The lid of a washer tank is propped by a stay whose lower end turns on a pin near the tank's back wall. Two identical pieces, one each side of the stay, carry that pin. That makes 6,000 a year.

Datum: the pin's axis, which is horizontal and parallel to the wall. The pin is 6 mm in diameter and grips 9 mm in all. Between your two pieces runs a flat bar, 4 mm thick and 20 mm wide, with a round end. It swings from level, pointing forward, to nearly upright.

The wall's inner face is 41.3 mm behind the axis. The wall is 1.2 mm steel, backed by an upright rib whose brims touch it from 14.5 to 28 mm either side of the bar's middle. The tank's turned-in rim is 28.8 mm above the axis.

Worst load: 670 N along the bar, almost straight down, shared by the pair.

A folded lug does the job: a cheek that carries the pin and a wing that lies on the wall. Used turned over, the same piece serves both sides.

In 2 mm DC01 the two cheeks stand 5 mm apart. The 4 mm bar has 0.5 mm a side, and the pair is 9 mm over the outside, as the pin wants. The pin hole is 6.4 mm in a round end of 9 mm radius.

Each cheek takes 335 N at 41.3 mm from the wall, or 13.8 N m. It widens from the pin to 52 mm at the wall, where the stress is 13,800 / (2 x 52² / 6) = 15 MPa. The height matters more for the thin wall, because it spreads the couple. Its top is 26 mm above the axis, just under the rim.

The wing reaches 35 mm from the bar's middle. It covers the rib's brim, so one spot weld can join lug, wall and rib. Laser cutting and one bend make it.

The part in FreeCAD (millimetres):

```python
"""Wall bracket. An angle lug on the back wall; two of them are the fork for the wall pin."""

from math import asin, degrees
import FreeCAD as App
import Part
from FreeCAD import Vector

SHEET = 1.2
PLATE = 2
TANK_W = 525
LIP = 10
WALL_Y = TANK_W / 2 - SHEET
PIN_HOLE = 6.4
HUB = 9
WALL_PIN = Vector(0, 220, 850)
FORK_GAP, FORK_H, FORK_WING = 5, 52, 35


def folded(t, length, *points):
    """A strip along x, bent square about a middle line through three points (y, z)."""
    start, corner, end = [Vector(-length / 2, *p) for p in points]
    u = (start - corner).normalize()
    v = (end - corner).normalize()
    mid = (u + v).normalize()
    centre = corner + (u + v) * (1.5 * t)
    inner, outer = t, 2 * t
    profile = Part.Wire([
        Part.makeLine(start - v * (t / 2), centre - v * outer),
        Part.Arc(centre - v * outer, centre - mid * outer, centre - u * outer).toShape(),
        Part.makeLine(centre - u * outer, end - u * (t / 2)),
        Part.makeLine(end - u * (t / 2), end + u * (t / 2)),
        Part.makeLine(end + u * (t / 2), centre - u * inner),
        Part.Arc(centre - u * inner, centre - mid * inner, centre - v * inner).toShape(),
        Part.makeLine(centre - v * inner, start + v * (t / 2)),
        Part.makeLine(start + v * (t / 2), start - v * (t / 2)),
    ])
    return Part.Face(profile).extrude(Vector(length, 0, 0))


def cheek(corners, eye, r):
    """An outline through corners (y, z), rounded about a pin hole at eye."""
    corners = [Vector(0, *c) for c in corners]
    eye = Vector(0, *eye)
    ends = [corners[i] - eye for i in (-1, 0)]
    touch = []
    for v, way in zip(ends, (1, -1)):
        turn = App.Rotation(Vector(1, 0, 0), way * (90 - degrees(asin(r / v.Length))))
        touch.append(eye + turn.multVec(v) * (r / v.Length))
    far = eye - (ends[0] + ends[1]).normalize() * r
    sides = Part.makePolygon([touch[1], *corners, touch[0]])
    outline = Part.Wire(sides.Edges + [Part.Arc(touch[0], far, touch[1]).toShape()])
    hole = Part.Wire(Part.makeCircle(PIN_HOLE / 2, eye, Vector(1, 0, 0)))
    return Part.makeFace([outline, hole], "Part::FaceMakerBullseye")


x, back, z = (FORK_GAP + PLATE) / 2, WALL_Y - WALL_PIN.y, FORK_H / 2
lug = folded(PLATE, FORK_H, (-2 * HUB, x), (back - PLATE / 2, x), (back - PLATE / 2, FORK_WING))
lug = lug.rotated(Vector(0, 0, 0), Vector(0, 1, 0), 90)
side = cheek([(back - LIP, -z), (back, -z), (back, z), (back - LIP, z)], (0, 0), HUB)
lug = lug.common(side.extrude(Vector(FORK_WING, 0, 0))).removeSplitter()

result = lug
Part.show(result)
```
